Design the first segment of a robot's finger. All eight fingers share it, so we need 480 a year.

Datum: the knuckle axis, finger hanging straight; x towards the back of the hand, z up.
- Palm: a slot 16.6 wide, with a loose 3 mm steel axle at the datum. The segment swings 85 degrees towards the palm side.
- Servo: a 4 mm rod comes down from a pivot at (6.5, 60). Its 2 mm pin sits at (5.5, 5.1). It pushes with 87 N, 120 at peak, and must come apart for repair.
- Fingertip: hinges on a 2 mm pin at (0, −40) with a lug 9 wide, which swings on that pin.
- Link: 1.5 thick and 4.2 wide, from a palm pivot at (−5.5, 5.5) to the tip's lug at (5.5, −34.5). It crosses the segment inside.

It is painted, and handled by visitors.

Rod and link both have to run through the middle of the segment, so it is a hollow finger with side cheeks. Sintered PA12 gives that shape in one piece.

The segment is 16 mm wide, 0.3 mm clear on each side of the palm's slot. A central slot of 4.6 mm takes the 4 mm rod and the link. Lower down, thin webs at front and back close the slot and tie the cheeks together. From z −28.5 the slot widens to 9.6 mm for the tip's lug.

The link sets how thick the back web can be. It comes closest to the web's lower edge about 20 degrees into the swing. With the web's inner face at x 6.3 it would pass with 0.04 mm to spare, where a moving part in a print needs 0.3 mm, so it would rub. The face therefore stands at x 6.6; that gives 0.3 mm and leaves the web 1.7 mm thick.

Each hole suits its pin. The knuckle's is 3.3 mm, so that it turns freely. The tip's is 2.15 mm, for a bonded pin. The servo's is reamed to 1.95 mm, so that it grips the pin but a punch drives it out again.

At peak the servo's pin, 14 mm long, presses on 4.7 mm of each cheek: 120 / (2 x 4.7 x 2) = 6.4 MPa, light for nylon. The outer edges are rounded to 1.8 mm for visitors' hands.

The model, in OpenSCAD:

```openscad
// Finger root. The first segment, hanging straight from its knuckle; the servo's rod is pinned to its crank.

$fn = 96;
eps = 0.01;

// play in a printed hole of a pin that is bonded, and of one that turns
PRINT_BOND = 0.15;
PRINT_RUN = 0.3;
PRINT_PRESS = 0.05;  // grip of a reamed hole in nylon on a servo's pin, which a punch drives out again
PHALANX = 40;
FINGER_W = 16;
FINGER_TRAVEL = 85;
CRANK = 7.5;
EDGE_R = 1.8;

function unit(v) = v / norm(v);
function polar(t) = [cos(t), sin(t)];

// Points around clockwise corners [u, v, radius], moved inwards by inset.
function outline(corners, inset = 0) = [
    for (k = [0 : len(corners) - 1])
        let (
            n = len(corners),
            c = corners[k],
            before = corners[(k + n - 1) % n],
            after = corners[(k + 1) % n],
            p = [c[0], c[1]],
            a = unit(p - [before[0], before[1]]),
            b = unit([after[0], after[1]] - p),
            turn = atan2(cross(a, b), a * b),
            start = atan2(a[1], a[0]) + 90,  // direction of the outward normal
            r = -sign(turn) * c[2],          // negative in an inner corner
            middle = polar(start + turn / 2) / cos(turn / 2),
            steps = max(2, ceil($fn * abs(turn) / 360))
        )
        for (i = [0 : steps])
            let (normal = polar(start + turn * i / steps))
            p + r * (normal - middle) - inset * normal
];

// An outline (x, z) extruded from y = a to b, with the edges of both ends rounded.
module rounded_prism(corners, a, b, r) {
    step = 360 / $fn;
    rings = concat(
        [for (t = [0 : step : 90]) [a + r * (1 - cos(t)), r * (1 - sin(t))]],
        [for (t = [90 : -step : 0]) [b - r * (1 - cos(t)), r * (1 - sin(t))]]
    );
    n = len(outline(corners));
    last = (len(rings) - 1) * n;

    polyhedron(
        points = [for (ring = rings) for (q = outline(corners, ring[1])) [q[0], ring[0], q[1]]],
        faces = concat(
            [[for (i = [0 : n - 1]) i]],
            [[for (i = [n - 1 : -1 : 0]) last + i]],
            [for (j = [0 : len(rings) - 2]) for (i = [0 : n - 1])
                let (p = j * n + i, q = j * n + (i + 1) % n)
                each [[q, p, p + n], [q, p + n, q + n]]]
        ),
        convexity = 4
    );
}

module block(x0, x1, y0, y1, z0, z1) {
    translate([x0, y0, z0]) cube([x1 - x0, y1 - y0, z1 - z0]);
}

// A rod along y, centred on at.
module rod(d, at, length) {
    translate(at) rotate([90, 0, 0]) cylinder(d = d, h = length, center = true);
}

function crank_pin(curl) =
    let (angle = FINGER_TRAVEL / 2 - curl)
    [CRANK * cos(angle), 0, CRANK * sin(angle)];

difference() {
    rounded_prism(
        [[-3.5, 3, 3], [3.5, 9.5, 2], [10, 9.5, 3.5], [10, -2, 10], [8.3, -12, 10],
         [8.3, -PHALANX - 7, 7], [-7, -PHALANX - 7, 7], [-7.5, -16, 5], [-3.5, -10.5, 3]],
        -FINGER_W / 2, FINGER_W / 2, EDGE_R);

    difference() {
        block(-20, 20, -2.3, 2.3, -60, 20);
        block(6.6, 21, -3, 3, -61, -12);
        block(-21, -4.5, -3, 3, -61, -20);  // the back web clears the link by 0.3
    }
    block(-20, 20, -4.8, 4.8, -60, 11.5 - PHALANX);

    rod(3 + PRINT_RUN, [0, 0, 0], 20);
    rod(2 + PRINT_BOND, [0, 0, -PHALANX], 20);
    rod(2 - PRINT_PRESS, crank_pin(0), FINGER_W + 2 * eps);
}
```
